On top of a valve's handwheel, one thin piece has to serve as the washer under the nut and as the place for the valve's marking. Measured from the stem's axis outward, it must pass an M12 thread, lie under a nut 18 mm across flats (20.8 mm over its corners), and rest on a flat iron boss 29 mm in diameter. The thread above the boss is only just long enough for the nut, so no more than 1 mm of thickness is free. It sees spray, oil and wiping hands. 1,500 a year are wanted.

The short thread calls for sheet: 0.8 mm stays within the 1 mm allowed and is still stiff enough to lie flat under the nut. Brass C260 doesn't rust in spray and takes engraved or stamped marks well.

The piece is a plain ring. Its 28 mm outside keeps the edge 0.5 mm inside the boss, so no sharp rim overhangs where hands pass. The 13 mm bore drops freely over the M12 thread. Outside the nut's corners, (28 − 20.8) / 2 = 3.6 mm of width stays visible for the marking.

Laser cutting needs no die, which suits 1,500 a year, and tumbling takes off the burr.

The model, in CadQuery:

```python
"""Name plate."""

import cadquery as cq

PLATE_D, PLATE_BORE, PLATE_T = 28, 13, 0.8  # name plate, which is also the nut's washer
outer = PLATE_D
bore = PLATE_BORE
height = PLATE_T

result = cq.Workplane("XY").circle(outer / 2).circle(bore / 2).extrude(height)
```
